A small drone has a well in its roof for a plug-in module. When the module is absent, this part closes the well.

Datum: centreline, front edge of the well at its floor, floor level; x across, y aft, z up.

- The well is 28.9 wide and 32.1 long at its floor and widens by 0.7° a side. Corner radii are 12.1 in front and 7.6 behind.
- The outside continues the roof: crest at z 6.7 in front, 5.4 at y 19 and 4.5 at the rear, with an arc of about 77 radius across.
- Windows in the floor run from x ±12.0 to ±14.4 and from y 19.4 to 27.2.
- Outboard of each window, a fixed edge faces down at x ±14.5, z -5.2, 5 long about y 21.7.
- The middle of the floor has openings too, within x ±5.7, and within x ±11 from y 8.6 to 18.2.
- A circuit board lies at z -9.3.
- It goes in and comes out by hand without tools, and bears a thumb's press.
- 100,000 a year.

The cover must snap under two fixed edges, sit flush and come out with a fingernail. I mould it in ABS, which bends enough for snap legs.

The plate is 1 mm thick and follows the roof, with about 0.2 mm of gap all round. Four thin feet stand on the well's floor, so a thumb's press doesn't land on the legs.

Each leg is 4 mm wide and 1.1 mm thick, and about 8.7 mm long down to its barb. Going in, it bends by 0.6 mm: 1.5 × 1.1 × 0.6 / 8.7² = 1.3% strain, which ABS takes repeatedly. The barbs are ramped on both faces, so a pull frees them too.

A notch 9 mm wide in the rear edge takes the fingernail. The cover then tips up about its front edge and the legs swing aft, into the spare length of the windows.

The model, in build123d:

```python
"""Port cover. The brief's datum lies at y -41.15, z 43.6 here."""

import math
from functools import cache
from build123d import *

DRAFT = 0.7
CROWN_AXIS_Z = -28
CROWN = [(-84, 45.6), (-70, 49.5), (-55, 50.6), (-41, 50.3), (-22, 49), (-2, 47.6), (18, 45.4), (34, 42.4), (47, 38.7), (56, 35.3)]
PORT_HALF, PORT_FRONT, PORT_REAR, PORT_RADII = 14.3, -41, -9.2, (12, 7.5)
PORT_FLOOR_Z = 43.6
PORT_LEG_Y = -19.4
PORT_LEG_WIDE = 4
PORT_CATCH_Z = 38.4


def lean(height, angle=DRAFT):
    return abs(height) * math.tan(math.radians(angle))


def both(half):
    """A half outline, completed with its mirror image."""
    return [*half, *[(-p[0], *p[1:]) for p in half[::-1] if p[0]]]


def inset(points, by):
    """A polygon with each side moved inward."""
    turn = math.copysign(1, sum(a[0] * b[1] - b[0] * a[1] for a, b in zip(points, [*points[1:], points[0]])))
    moved = []
    for k, p in enumerate(points):
        a, b = (Vector(v[0] - u[0], v[1] - u[1]).normalized() for u, v in ((points[k - 1], p), (p, points[(k + 1) % len(points)])))
        shift = Vector(-a.Y - b.Y, a.X + b.X) * (turn * by / (1 + a.dot(b)))
        moved.append((p[0] + shift.X, p[1] + shift.Y, *p[2:]))
    return moved


def rectangle(x0, x1, y0, y1):
    return [(x0, y0), (x1, y0), (x1, y1), (x0, y1)]


def polygon(points, z=0, radius=0):
    wire = Wire.make_polygon([(p[0], p[1], z) for p in points])
    return wire.fillet_2d(radius, wire.vertices()) if radius else wire


def ruled(*wires):
    return Solid.make_loft(list(wires), ruled=True)


def block(x0, x1, y0, y1, z0, z1):
    return Solid.make_box(abs(x1 - x0), abs(y1 - y0), abs(z1 - z0), Plane((min(x0, x1), min(y0, y1), min(z0, z1))))


def prism(points, z0, z1, draft=DRAFT, radius=0):
    """A polygon raised from z0 to z1, narrowing by its draft on the way."""
    by = lean(z1 - z0, draft)
    return ruled(polygon(points, z0, radius), polygon(inset(points, by), z1, radius and radius - by))


def rib(x0, x1, y0, y1, z0, z1, draft=0.6):
    return prism(rectangle(x0, x1, y0, y1), z0, z1, draft)


def post(at, d, z0, z1, draft=0.6):
    """A boss or core pin, d across at z0, narrowing toward z1."""
    plane = Plane((at[0], at[1], z0), x_dir=(1, 0, 0), z_dir=(0, 0, z1 - z0))
    return Solid.make_cone(d / 2, d / 2 - lean(z1 - z0, draft), abs(z1 - z0), plane) if draft else Solid.make_cylinder(d / 2, abs(z1 - z0), plane)


def along_y(profile, y0=-40, y1=40):
    """An (x, z) outline drawn along y."""
    return Solid.extrude(Face(Wire.make_polygon([(x, y0, z) for x, z in profile])), (0, y1 - y0, 0))


def paired(*solids):
    return [*solids, *[s.mirror(Plane.YZ) for s in solids]]


def common(first, *others):
    for other in others:
        first = Compound((first & other).solids())
    return first


def swung(profile, drop):
    """All that lies under a crown."""
    line = Edge.make_spline([Vector(0, y, z - drop) for y, z in profile])
    corners = [line @ 1, (0, profile[-1][0], CROWN_AXIS_Z), (0, profile[0][0], CROWN_AXIS_Z), line @ 0]
    face = Face(Wire([line, *[Edge.make_line(a, b) for a, b in zip(corners, corners[1:])]]))
    axis = Axis((0, 0, CROWN_AXIS_Z), (0, 1, 0))
    return Solid.revolve(face.rotate(axis, -70), 140, axis)


@cache
def crown(drop=0):
    return swung(CROWN, drop)


def port_outline(grow, z):
    wire = polygon(inset(rectangle(-PORT_HALF, PORT_HALF, PORT_FRONT, PORT_REAR), -grow), z)
    for k, radius in enumerate(PORT_RADII):
        wire = wire.fillet_2d(radius + grow, wire.vertices().group_by(Axis.Y)[-k])
    return wire


@cache
def make_port_cover():
    catch = PORT_CATCH_Z
    with BuildPart() as cover:
        add(common(ruled(port_outline(0.1, 41), port_outline(-0.05, 53)), crown()))
        add(crown(1), mode=Mode.SUBTRACT)
        add(block(-4.5, 4.5, PORT_REAR - 0.6, PORT_REAR + 1, 44, 52), mode=Mode.SUBTRACT)  # notch for a fingernail
        # Four feet and two snap legs, whose barbs are ramped both ways
        for at in both([(7.5, PORT_FRONT + 6), (8.5, PORT_REAR - 5)]):
            add(common(post(at, 1.4, 52, PORT_FLOOR_Z), crown(0.5)))
        leg = [(PORT_HALF - 1.1, 49), (PORT_HALF - 0.95, catch - 1.7), (PORT_HALF - 0.2, catch - 1.7), (PORT_HALF + 0.11, catch - 0.7), (PORT_HALF + 0.01, 49)]
        add(paired(common(along_y(leg, PORT_LEG_Y - 3, PORT_LEG_Y + 3), rib(10, 18, PORT_LEG_Y - PORT_LEG_WIDE / 2, PORT_LEG_Y + PORT_LEG_WIDE / 2, 50, catch - 2), crown(0.3))))
        barb = [(PORT_HALF - 0.3, catch - 1.65), (PORT_HALF + 0.7, catch - 0.7), (PORT_HALF + 0.7, catch - 0.5), (PORT_HALF, catch + 0.2), (PORT_HALF - 0.3, catch + 0.2)]
        add(paired(along_y(barb, PORT_LEG_Y - 1.5, PORT_LEG_Y + 1.5)))
    return cover.part


result = make_port_cover()
```
